Design the end cover of a hydraulic joint motor that also feeds oil at 21 MPa into its turning shaft. Each arm has two such motors, so four a year.

Measure from the cover's outer face along the axis. The motor housing begins at 50 mm, 160 mm across, with a 109.9 mm bore and six M8 threads on a 136 mm circle, the first at 30°. The shaft is 35 mm thick. It carries O-rings at 12.5, 25.5 and 38.5 mm, with oil grooves at 19 and 32 mm between them. Its bearing's outer ring, 62 × 14 mm, lies from 44 to 58 mm and must be free to slide. The motor's own two ports face you at 58 mm, 46 mm off the axis, at 0° and 180°. A ring sensor, 44 × 8 mm, sits in the outer face. Hoses have M12 ends. Seawater outside.

Everything but the ports is round about one axis, so I turn it from titanium grade 2 bar and paint it. One setting can then keep spigot, bearing seat and seal bore true to each other.

The body is 160 mm across and 50 mm long. An 8 mm spigot centres it in the housing and carries an O-ring groove. The bearing seat is 62.02 mm, so the ring slides. The seat's shoulder stands at 43.5 mm, which gives the ring 0.5 mm of play outward; at 44 mm it would be right against the ring and leave it none. The seal bore is 35.1 mm, which leaves the O-rings about 0.05 mm of gap to be pressed into. A taper at its inner end lets them slide in, but two of them must then pass the mouths of the oil ways. Sharp edges there would nick them, so I round both mouths to 0.5 mm.

Four 5 mm oil ways run in from M12 ports. Two reach the shaft's grooves at 240° and 300°. Two, at 0° and 180°, meet drillings from the motor's ports. All four angles fall midway between screws.

On the round flank the ports couldn't hold 21 MPa, because it falls away 0.5 mm across an 18 mm sealing washer. So each port opens on a flat, 25 mm across and 1 mm deep, which is milled before its thread is cut.

The part in build123d (millimetres):

```python
"""Distributor. Closes a motor, holds its floating bearing and angle sensor, and passes oil to the shaft."""

import math
from build123d import *

UP = (0, 0, 1)
DOWN = (0, 0, -1)
SIDES = (-1, 1)
ON = (Align.CENTER, Align.CENTER, Align.MIN)
PITCH = {3: 0.5, 4: 0.7, 5: 0.8, 6: 1, 8: 1.25, 10: 1.5, 12: 1.75, 16: 2, 20: 2.5}  # ISO 261, coarse
CLEAR = {3: 3.4, 4: 4.5, 5: 5.5, 6: 6.6, 8: 9, 10: 11, 12: 13.5, 16: 18, 20: 22}  # ISO 273, medium
H7 = 0.02
ROTARY_D = 160
ROTARY_PCD = 136
ROTARY_BORE = 110
CAP_L = 50
OIL_WAY = 5
CAM_SEAT = ROTARY_BORE - 0.08


def polar(r, angle):
    return r * math.cos(math.radians(angle)), r * math.sin(math.radians(angle))


def ring_of(pcd, count, first=0):
    return [polar(pcd / 2, first + 360 * k / count) for k in range(count)]


def level(spots, z):
    return [(x, y, z) for x, y in spots]


def facing(at, way):
    """A place whose z points that way."""
    return Location(Plane(origin=at, z_dir=way))


def drill(spots, d, depth, way=DOWN):
    if spots:
        with Locations(*[facing(spot, way) for spot in spots]):
            Cylinder(d / 2, depth, align=ON, mode=Mode.SUBTRACT)


def tap(spots, d, depth, way=DOWN):
    """Blind tapped holes, drilled three pitches deeper."""
    drill(spots, d, depth, way)
    drill(spots, round(d - PITCH[d], 1), depth + 3 * PITCH[d], way)


def outline(points, radius=0):
    """A polygon; a point's third number, or else radius, rounds its corner."""
    with BuildSketch() as sketch:
        with BuildLine():
            Polyline(*[p[:2] for p in points], close=True)
        make_face()
        for p in points:
            if r := p[2] if len(p) > 2 else radius:
                fillet(sketch.vertices().sort_by_distance((*p[:2], 0))[0], r)
    return sketch.sketch


def turned(*profile):
    """A piece of revolution about z, from points (radius, z)."""
    with BuildPart() as piece:
        revolve(Plane.XZ * outline(profile), Axis.Z)
    return piece.part


def rotary_bolts():
    return ring_of(ROTARY_PCD, 6, 30)


OIL_GROOVES = (19, 32)

r, spigot = ROTARY_D / 2, CAM_SEAT / 2 - 0.03
groove = [(spigot, CAP_L + 2), (spigot - 2, CAP_L + 2), (spigot - 2, CAP_L + 5.6), (spigot, CAP_L + 5.6)]
with BuildPart() as cap:
    add(turned((22.5, 0), (r - 2, 0), (r, 2), (r, CAP_L), (spigot, CAP_L), *groove, (spigot, CAP_L + 7.4), (spigot - 0.6, CAP_L + 8), (31.5, CAP_L + 8), (31 + H7 / 2, CAP_L + 7.5),
               (31 + H7 / 2, 43.5), (27, 43.5), (27, 43), (18.35, 43), (17.55, 40.5), (17.55, 8), (22, 8), (22, 0.5)))
    drill(level(rotary_bolts(), 0), CLEAR[8], CAP_L, UP)
    for angle, z, depth in ((240, OIL_GROOVES[0], r - 16), (300, OIL_GROOVES[1], r - 16), (0, 25, r - 42), (180, 25, r - 42)):
        drill([(*polar(r + 1, angle), z)], 25, 2, (*polar(-1, angle), 0))  # a flat, 1 mm deep, for the hose end's washer
        drill([(*polar(r, angle), z)], OIL_WAY, depth, (*polar(-1, angle), 0))
        tap([(*polar(r - 1, angle), z)], 12, 12, (*polar(-1, angle), 0))
    for angle, z in zip((240, 300), OIL_GROOVES):  # the shaft's O-rings pass these mouths
        mouth = Vector(*polar(17.55, angle), z)
        fillet(cap.edges().filter_by(lambda edge: (edge @ 0.5 - mouth).length < 3), 0.5)
    drill([(side * 46, 0, CAP_L + 8) for side in SIDES], OIL_WAY, CAP_L + 8 - 25)

result = cap.part
```
